Please design the right half of a survey drone's fuselage, split on the centre plane. Datum: y aft from the nose, z up from the ground, x outward from the centre.

- Ends: a nose cap with a 36 mm round spigot at y 35; a tail ring at y 910.6, whose 58 mm cup reaches forward to y 884.
- Wing: a rib at x 120; tubes of 18 mm at y 365, z 156, and 12 mm at y 475, z 153.
- Inside: half of a frame 156 mm wide, y 339 to 569; half of a battery 90 x 200 x 65 mm, y 90 to 290, slid 26 mm aft and then lifted out.
- Camera: loaded from above, looks down through 58 mm at y 470.
- Left half: six pegs, 4.8 mm across and 4 mm long.
- Roof: two hatches, y 108 to 330 and y 372 to 696; between them a deck plate 126 mm wide.
- Also seated here: a 3 mm former 138 mm wide at y 703; a 5 mm stiffener tube from x 83, y 590 to x 48, y 900, at z 103; a compass 38 mm square at y 802; an antenna shelf 44 mm wide, y 829 to 897; a 12 mm arming button under the nose at y 72.
- The wing connector's leads pass through the shoulder at y 432, z 154.
- Pads: 110 x 186 mm, centred at y 332 and 614, top at z 24. Landing puts 126 N on this half.

Used outdoors; 1,000 a year.

The shell has to be light and hold many shapes in place, while frame and tubes take the wing loads. Moulded bead foam does this, and 1,000 a year pays for the mould.

The mould parts on the centre plane. The seats for frame, battery, cup and spigot all open toward that plane, and the wing tubes' bores run along the same draw.

The general wall is 5 mm. A shoulder swells out to x 120 to meet the wing rib. The roof is open over the camera and all but the front 18 mm of the battery, with a bridge between the two openings.

The pegs enter 5 mm holes, 4.3 mm deep. That leaves 0.1 mm a side and 0.3 mm at the end, so the glued faces close first. Flat plinths at z 24 take the pads: their cored tops touch about 7,700 mm² of this half, so 126 N gives about 0.016 MPa.

CAD program (FreeCAD, mm):

```python
"""Fuselage right. It is built as the left half and mirrored, so it lies at negative x: outward is -x."""

import math
import FreeCAD as App
import Part
from FreeCAD import Vector

FUSELAGE = [(0, 2, 95, 99, 2, 2), (3, 10, 85, 108, 2, 2), (10, 18, 76, 117, 2.1, 2.1), (35, 35, 61, 135, 2.2, 2.3),
            (80, 58, 46, 157, 2.3, 2.6), (150, 77, 33, 173, 2.4, 3), (240, 88, 29, 182, 2.6, 3.6), (330, 92, 29, 185, 2.8, 4.2),
            (480, 93, 29, 185, 3, 4.6), (600, 89, 29, 178, 3, 4.4), (700, 78, 35, 171, 3, 3.6), (800, 65, 45, 164, 3, 3.2),
            (915, 53, 56, 157, 3, 3), (1050, 45, 73, 148, 3, 3), (1160, 41, 87, 142, 3, 3), (1192, 39, 92, 139, 3, 3),
            (1200, 35, 96, 134, 3, 3)]
WING_Z = 135  # the flat underside
WING = [(143, 310, 605, 150, WING_Z, 1), (440, 312, 601, 150, WING_Z, 1), (680, 316, 594, 149, WING_Z, 1),
        (900, 321, 588, 146, WING_Z, 0.97), (935, 322, 588, 146, WING_Z, 0.95), (965, 326, 589, 145, 136, 0.9),
        (990, 337, 590, 145, 138, 0.8), (1012, 358, 591, 145, 141, 0.65), (1031, 392, 592, 145, 145, 0.5),
        (1043, 440, 593, 146, 148, 0.34), (1050, 510, 593, 148, 149, 0.3)]
TRAILING_EDGE = 3.2  # thickness of every trailing edge: the foam fills no less
SHOULDER = [(50, 262, 660, 36), (70, 280, 640, 27), (88, 297, 618, 17), (104, 307, 608, 12), (120, 310, 605, 10)]
WALL = 5
NOSE_CAP, NOSE_PLUG = 35, 36  # the cap's length; its spigot's diameter
ROOM = (52, 897)  # from y to y
DECK = (330, 372, 63, 2)  # from y to y, half width, thickness
FRONT_HATCH = [(108, 200), (108, 137), (250, 137), (278, 152), (290, 170), (322, 170), (339, 200)]  # side view
REAR_HATCH = [(363, 200), (381, 168), (480, 168), (696, 150), (696, 200)]  # side view
HATCH_HALF = 58
MAGNET, MAGNET_LAND = (8, 2), 7.5  # the foam round a magnet, from its axis
HATCH_MAGNETS = [(57, 135, FRONT_HATCH[1][1]), (0, 688, 150.7)]  # where the pairs meet that pull the hatches' far ends down
HATCH_LATCH_Z = 185
BOLT_WIDE = 6
BOLT_KEEL = (3, 17, -10.3)
PAD_Y, PAD_TOP, PAD_LENGTH, PAD_WIDTH = (332, 614), 24, 186, 110
CAMERA_Y, CAMERA_WINDOW = 470, 58
ROD_ANTENNA_Y, HELIX_Y, HELIX_D = 350, 881, 27.5
CABIN_VENT = (684, 130)  # for the autopilot's barometer
BUTTON_Y, BUTTON = 72, (12, 14, 16, 1.5)  # arming button under the nose, 200 clear of every propeller: body, its length, bezel, its height
COMPASS, COMPASS_Y, COMPASS_Z, COMPASS_LID = (38, 38, 11), 802, 146.5, (45, 158)  # in a well in the roof, far from the battery's leads; lid: size, underside
KEYS, KEY_D = [(44, 127), (118, 54), (278, 45), (708, 158), (904, 68), (904, 145)], 5  # pegs between the halves: y, z
BRIDGE_Z, WIRE_DUCT = 164, (325, 580, 96, 134, 84.8)  # underside of the roof between the hatches; from y to y, from z to z, out to x
STIFFENER = ((83, 590, 103), (48, 900, 103), 5)
PLY, THIN_PLY = 3, 2
FORMER_Y, FLOOR_Z, SILL_Z, BAY_HALF = (345, 560, 703), 35, 54, 75  # payload bay 212 x 150 x 110, less its lower corners
CROWN = (55, BRIDGE_Z + 3)  # the tray former's top is glued into a groove in the roof, against the battery plug's push and pull: half width, height
BATTERY = (90, 200, 65)
BATTERY_Y = 190
TRAY = 2
TRAY_Z = 65
TRAY_RIBS = (112, 272)
ANTENNA_SHELF = (829, 897, 44, 148)  # from y to y, width, underside
DAMPERS = [(x, y) for x in (-46, 46) for y in (-35, 35)]
CAMERA_SCREWS = [(-42, 0), (42, 0)]
SOCKET = 7.4
ROOT_X = SHOULDER[-1][0] + SOCKET
RING_Y = 918
RING_SLEEVE = 58
MAIN_SPAR, REAR_SPAR = (365, 156, 16, 720), (475, 153, 10, 920)  # y, z, diameter, outer end
SLEEVE_WALL = 1
CONNECTOR_Y = 432
CONNECTOR_Z = 154
X, Y, Z = Vector(1, 0, 0), Vector(0, 1, 0), Vector(0, 0, 1)
XY, YZ, XZ = App.Rotation(), App.Rotation(Y, Z, X), App.Rotation(X, Z, Vector(0, -1, 0))


def block(x0, x1, y0, y1, z0, z1):
    return Part.makeBox(abs(x1 - x0), abs(y1 - y0), abs(z1 - z0), Vector(min(x0, x1), min(y0, y1), min(z0, z1)))


def bar(a, b, d):
    """A cylinder from a to b."""
    a, b = Vector(a), Vector(b)
    return Part.makeCylinder(d / 2, (b - a).Length, a, b - a)


def post(x, y, z0, z1, d):
    """An upright round of diameter d."""
    return bar((x, y, z1), (x, y, z0), d)


def outline(points, radius=0.0):
    """A face through corners (x, y) or (x, y, radius)."""
    corners = [Vector(p[0], p[1], 0) for p in points]
    rounds = []
    for p, before, corner, after in zip(points, corners[-1:] + corners[:-1], corners, corners[1:] + corners[:1]):
        r = p[2] if len(p) > 2 else radius
        u, v = (before - corner).normalize(), (after - corner).normalize()
        half = u.getAngle(v) / 2
        reach = r / math.tan(half)
        middle = corner + (u + v).normalize() * (r / math.sin(half) - r)
        rounds.append((r, corner + u * reach, middle, corner + v * reach))
    edges = []
    for (r, start, middle, end), following in zip(rounds, rounds[1:] + rounds[:1]):
        if r:
            edges.append(Part.Arc(start, middle, end).toShape())
        edges.append(Part.makeLine(end, following[1]))
    return Part.Face(Part.Wire(edges))


def oblong(x0, x1, y0, y1, radius=0.0):
    return outline([(x0, y0), (x1, y0), (x1, y1), (x0, y1)], radius)


def both_sides(points):
    """Corners of the half at +x, completed about x = 0."""
    return points + [(-p[0], *p[1:]) for p in points[::-1]]


def prism(face, start, end, plane=XY):
    """The face laid on the plane and extruded from start to end."""
    face.Placement = App.Placement(plane.multVec(Z * start), plane)
    return face.extrude(plane.multVec(Z * (end - start)))


def side_prism(points, x0, x1, radius=0.0):
    """A side view (y, z) extruded from x0 to x1."""
    return prism(outline(points, radius), x0, x1, YZ)


def trough(a, b, d, way):
    """A round-bottomed groove for a tube from a to b, open along way."""
    a, b, way = Vector(a), Vector(b), Vector(way)
    axis = b - a
    way = way - axis * (way.dot(axis) / axis.dot(axis))
    across = axis.cross(way).normalize() * (d / 2)
    deep = axis.cross(across).normalize() * (d / 2)
    edges = [Part.Arc(a - across, a + deep, a + across).toShape(), Part.makeLine(a + across, a + across + way),
             Part.makeLine(a + across + way, a - across + way), Part.makeLine(a - across + way, a - across)]
    return Part.Face(Part.Wire(edges)).extrude(axis)


def united(solids):
    return solids[0].multiFuse(solids[1:])


def running(steps):
    """The running total of the steps, from 0."""
    totals = [0]
    for step in steps:
        totals.append(totals[-1] + step)
    return totals


def last_before(values, at):
    """Index of the last of the rising values that is not over at."""
    return sum(1 for v in values if v <= at) - 1


def between(rows, at):
    """The row at that place, on curves that pass through all rows and never overshoot them."""
    steps = [b[0] - a[0] for a, b in zip(rows, rows[1:])]
    rates = [[(v - u) / h for u, v in zip(a, b)] for a, b, h in zip(rows, rows[1:], steps)]
    slopes = [rates[0], *([2 * p * q / (p + q) if p * q > 0 else 0 for p, q in zip(a, b)] for a, b in zip(rates, rates[1:])), rates[-1]]
    k = min(max(last_before([r[0] for r in rows], at), 0), len(steps) - 1)
    t, h = (at - rows[k][0]) / steps[k], steps[k]
    return [(1 + 2 * t) * (1 - t) ** 2 * a + t * (1 - t) ** 2 * h * p + t * t * (3 - 2 * t) * b + t * t * (t - 1) * h * q
            for a, b, p, q in zip(rows[k], rows[k + 1], slopes[k], slopes[k + 1])]


def even(rows, count):
    """So many rows at even steps along the outline: a loft through uneven sections bulges."""
    run = running(math.hypot(b[0] - a[0], max(abs(v - u) for u, v in zip(a[1:4], b[1:4]))) for a, b in zip(rows, rows[1:]))
    return [between([(s, *r) for s, r in zip(run, rows)], run[-1] * k / (count - 1))[1:] for k in range(count)]


def oval(y, half, bottom, top, above, below, grow=0.0):
    """The points of a body's section at y, round from the keel."""
    half, high, mid, fine = half + grow, (top - bottom) / 2 + grow, (top + bottom) / 2, []
    for k in range(401):
        c, s = math.sin(k * math.pi / 400), -math.cos(k * math.pi / 400)
        power = 2 / (above if s > 0 else below)
        fine.append(Vector(half * abs(c) ** power, y, mid + math.copysign(high * abs(s) ** power, s)))
    run = running((b - a).Length for a, b in zip(fine, fine[1:]))
    side = []
    for k in range(1, 14):
        s = run[-1] * k / 14
        i = last_before(run, s)
        side.append(fine[i] + (fine[i + 1] - fine[i]) * ((s - run[i]) / (run[i + 1] - run[i])))
    return [Vector(0, y, mid - high), *side, Vector(0, y, mid + high), *(Vector(-p.x, y, p.z) for p in side[::-1])]


def ring(points):
    curve = Part.BSplineCurve()
    curve.interpolate(Points=points[-3:] + points[:-3], PeriodicFlag=True, Parameters=[float(k) for k in range(len(points) + 1)])
    return Part.Wire([curve.toShape()])


def loft(sections):
    return Part.makeLoft(sections, True, False, False, 8)


def body(rows, count):
    """A smooth body along y, symmetric about x = 0."""
    return loft([ring(oval(*r)) for r in even(rows, count)])


def fullness(s):
    """Thickness along the chord of a NACA four-digit section, 1 at its thickest."""
    return 2.969 * math.sqrt(s) - 1.26 * s - 3.516 * s ** 2 + 2.843 * s ** 3 - 1.036 * s ** 4


def wing_curve(front, back, nose, heel, factor, lowered=0.0):
    """The flat-bottomed wing section: (y, z) for s from 1 (upper trailing edge) through 0 (nose) to -1."""
    def point(s):
        u = abs(s)
        chord_line = nose + (heel - nose) * u
        camber = 1 - ((u - 0.4) / (0.4 if u < 0.4 else 0.6)) ** 2
        if s >= 0:
            z = chord_line + TRAILING_EDGE * u + factor * (back - front) * (0.06 * fullness(u) + 0.04 * camber)
        else:
            chin = 1 - math.sqrt(1 - (1 - min(u / 0.15, 1)) ** 2)
            belly = (nose - WING_Z) * min(factor / 0.95, 1) ** 1.5
            z = chord_line - belly * (1 - u - chin) - lowered * (1 - chin) * (1 - u ** 14)
        return front + (back - front) * u, z
    return point


def foil(curve, x):
    """A section as a wire in the plane at x."""
    points = []
    for k in range(-16, 17):
        t = k / 16
        y, z = curve(math.copysign(1 - math.cos(abs(t) * math.pi / 2), t))
        points.append(Vector(x, y, z))
    spline = Part.BSplineCurve()
    spline.interpolate(Points=points, Parameters=[float(k) for k in range(33)])
    return Part.Wire([spline.toShape(), Part.makeLine(points[-1], points[0])])


def fuselage_skin():
    return body(FUSELAGE, 50)


def shoulder_skin():
    """The left wing's shoulder."""
    nose, heel = WING[0][3:5]
    return loft([foil(wing_curve(front, back, nose, heel, (WING[0][2] - WING[0][1]) / (back - front), down), x)
                 for x, front, back, down in even(SHOULDER, 7)])


def hollow(start, end, count, wall=WALL):
    """The room inside the fuselage between two stations."""
    return loft([ring(oval(*between(FUSELAGE, start + (end - start) * k / (count - 1)), -wall)) for k in range(count)])


def hatch_room(points):
    """What a hatch takes out of the fuselage, narrow between the wings."""
    room = side_prism([(*p, 6 if 0 < k < len(points) - 1 else 0) for k, p in enumerate(points)], -110, 110)
    return room.cut([block(side * HATCH_HALF, side * 120, FRONT_HATCH[3][0] - 6, 800, 100, 220) for side in (1, -1)])


def deck_arch(drop):
    """Points across the deck plate, so far under the skin."""
    _, half, bottom, top, above, _ = between(FUSELAGE, (DECK[0] + DECK[1]) / 2)
    return [(x, (top + bottom) / 2 + (top - bottom) / 2 * (1 - abs(x / half) ** above) ** (1 / above) - drop)
            for x in (DECK[2] * k / 6 for k in range(-6, 7))]


def deck_bed():
    """All that lies over the deck plate's underside."""
    arch = [Vector(x, DECK[0] - 0.1, z) for x, z in deck_arch(DECK[3] - 0.3)]
    corners = [arch[-1], arch[-1] + Vector(12, 0, 1.5), arch[-1] + Vector(12, 0, 30),
               arch[0] + Vector(-12, 0, 30), arch[0] + Vector(-12, 0, 1.5), arch[0]]
    spline = Part.BSplineCurve()
    spline.interpolate(arch)
    edges = [spline.toShape(), *(Part.makeLine(a, b) for a, b in zip(corners, corners[1:]))]
    return Part.Face(Part.Wire(edges)).extrude(Y * (DECK[1] - DECK[0] + 0.2))


def side_plate_corners():
    y0, y1 = FORMER_Y[0] - 6, FORMER_Y[1] + PLY + 6
    return [(y0, 62, 4), (y1, 62, 4), (y1, 152, 4), (484, 164.5, 20), (377.5, 164.5, 6), (MAIN_SPAR[0], 171.6, 13.5), (y0, 156.5, 4)]


def former_corners(crown):
    return both_sides([(55, FLOOR_Z), (BAY_HALF, 50), (BAY_HALF, 150), *crown])


def aft_former_corners():
    return both_sides([(48, 44), (69, 66), (69, 128), (56, 145)])


def across_prism(points, y0, y1):
    """A front view (x, z) extruded from y0 to y1."""
    return prism(outline(points), -y1, -y0, XZ)


def hull():
    """The fuselage ahead of the tail ring, with the left shoulder and the plinths of the pads."""
    outside = fuselage_skin().fuse(shoulder_skin())
    for y in PAD_Y:
        outside = outside.fuse(prism(oblong(-PAD_WIDTH / 2 - 1, PAD_WIDTH / 2 + 1, y - PAD_LENGTH / 2 - 2, y + PAD_LENGTH / 2 + 2, 26), PAD_TOP, 60))
    return outside.common(block(0, 200, NOSE_CAP, RING_Y - SOCKET, 0, 200))


def cabin():
    """The room in the fuselage, less the ribs for tray and stiffener and the seats of the hatches"""
    (x0, y0, z), (x1, y1, _), d = STIFFENER
    room = hollow(*ROOM, 26)
    room = room.cut(prism(outline([(x0 - 1, y0), (99, y0), (99, y1), (x1 - 1, y1)]), z - d / 2 - 3.5, z + d / 2 + 3.5))
    room = room.cut([block(-99, 99, y, y + 12, 0, TRAY_Z) for y in TRAY_RIBS])
    room = room.cut([block(-99, 99, FRONT_HATCH[0][0] - 9, FRONT_HATCH[0][0] + 1, 142, 200),
                     block(-99, 99, FRONT_HATCH[3][0] + 4, DECK[1] + 14, BRIDGE_Z, 200),
                     block(-99, 99, HATCH_MAGNETS[1][1] - MAGNET_LAND, REAR_HATCH[-1][0] + 20, 145, 200)])
    room = room.cut(block(-99, 99, COMPASS_Y - COMPASS_LID[0] / 2 - WALL, ANTENNA_SHELF[0] + 5, COMPASS_Z - WALL, 200))
    x, y, z = HATCH_MAGNETS[0]
    return room.cut(block(x - MAGNET_LAND, 99, y - MAGNET_LAND, y + MAGNET_LAND, z - WALL, 200))


def button_place():
    """The seat of its bezel and the way inward."""
    fore, keel, aft = (Vector(0, y, between(FUSELAGE, y)[2]) for y in (BUTTON_Y - 5, BUTTON_Y, BUTTON_Y + 5))
    inward = X.cross(aft - fore).normalize()
    return keel + inward * BUTTON[3], inward


def compass_lid_room():
    half = COMPASS_LID[0] / 2
    return prism(oblong(-half, half, COMPASS_Y - half, COMPASS_Y + half, 4), COMPASS_LID[1], 175)


def fuselage_pockets():
    """All that opens toward the centre plane"""
    a, b, d = STIFFENER
    ring_z = sum(between(FUSELAGE, RING_Y)[2:4]) / 2
    nose_z = sum(between(FUSELAGE, NOSE_CAP)[2:4]) / 2
    y0, y1, wide, z = ANTENNA_SHELF
    seat, inward = button_place()
    return [block(-5, WIRE_DUCT[4], *WIRE_DUCT[:4]), block(-5, BATTERY[0] / 2 + 4, 270, DECK[0] - 8, 150, 200), side_prism(side_plate_corners(), -5, BAY_HALF + PLY),
            *(across_prism(former_corners(crown), y - 0.05, y + PLY + 0.05) for y, crown in zip(FORMER_Y, ([CROWN], []))),
            across_prism(aft_former_corners(), FORMER_Y[2] - 0.05, FORMER_Y[2] + PLY + 0.05),
            block(-5, 55.1, FORMER_Y[0] + 1, FORMER_Y[1] + 1, FLOOR_Z, 70),
            block(-5, BATTERY[0] / 2 + 1.5, BATTERY_Y - BATTERY[1] / 2 - 1, 125, TRAY_Z + TRAY, TRAY_Z + TRAY + BATTERY[2] + 2.5),
            *(block(-5, x + 4, CAMERA_Y + y - 7, CAMERA_Y + y + 7, FLOOR_Z - 1.3, FLOOR_Z + 1) for x, y in DAMPERS if x > 0),
            block(-5, wide / 2 + 0.1, y0 - 0.1, y1 + 0.1, z - 14, z + THIN_PLY),
            post(0, CAMERA_Y, 10, 50, CAMERA_WINDOW), post(0, HELIX_Y, z, 170, HELIX_D + 0.5), post(0, ROD_ANTENNA_Y, 160, 190, 13),
            prism(oblong(-5, CAMERA_SCREWS[1][0] + 4, CAMERA_Y - 4, CAMERA_Y + 4, 3.5), 10, 50),  # for the driver of the camera's screws
            bar(seat - inward, seat + inward * 10, BUTTON[0] + 0.1), bar(seat - inward * 8, seat, BUTTON[2] + 0.3),
            compass_lid_room(), block(-5, COMPASS[0] / 2 + 0.2, COMPASS_Y - COMPASS[1] / 2 - 0.2, COMPASS_Y + COMPASS[1] / 2 + 0.2, COMPASS_Z, 170),
            block(-5, 3, COMPASS_Y - 30, COMPASS_Y, COMPASS_Z + 0.5, COMPASS_Z + 6.5),
            *(block(-5, BOLT_WIDE / 2 + 0.4, y, y + 20, HATCH_LATCH_Z + BOLT_KEEL[2] - 0.4, 190) for y in (DECK[0] - 12, DECK[1] - 8)),
            bar((0, NOSE_CAP - 1, nose_z), (0, NOSE_CAP + 8.5, nose_z), NOSE_PLUG + 0.1),
            bar((0, ROOM[1] - 12, ring_z), (0, RING_Y, ring_z), RING_SLEEVE + 0.1),
            *(trough((x, y, z - MAGNET[1]), (x, y, z + 3), MAGNET[0] + 0.1, (-10, 0, 0)) for x, y, z in HATCH_MAGNETS),
            side_prism([(326, 133), (350, 133), (350, 163), (326, 157)], 60, 115, 5), side_prism([(490, 131), (555, 131), (555, 146), (490, 160)], 60, 115, 5),
            side_prism([(379, 131), (403, 131), (403, 169), (379, 169)], 60, 115, 5),
            *(block(-5, PAD_WIDTH / 2 - 6, *span, PAD_TOP + WALL, SILL_Z) for span in ((TRAY_RIBS[1] + 13, FORMER_Y[0] - 6), (FORMER_Y[1] + 12, 690))),
            trough(a, b, d + 0.1, (-12, 0, 0))]


def fuselage_bores():
    """Ways through the wall, along x."""
    return [*(bar((60, y, z), (ROOT_X, y, z), d + 2 * SLEEVE_WALL + 0.1) for y, z, d, _ in (MAIN_SPAR, REAR_SPAR)),
            prism(oblong(CONNECTOR_Y - 24, CONNECTOR_Y + 24, CONNECTOR_Z - 22, CONNECTOR_Z + 7.6, 5), 60, ROOT_X, YZ),
            bar((50, *CABIN_VENT), (100, *CABIN_VENT), 4)]


def fuselage_shell():
    shell = hull().cut(cabin())
    shell = shell.cut([hatch_room(FRONT_HATCH), hatch_room(REAR_HATCH), deck_bed()])
    shell = shell.cut(united(fuselage_pockets() + fuselage_bores()))
    return shell.removeSplitter()


def make_fuselage_right():
    half = fuselage_shell().mirror(Vector(0, 0, 0), X)
    return half.cut([bar((1, y, z), (-4.3, y, z), KEY_D) for y, z in KEYS])


result = make_fuselage_right()
Part.show(result)
```
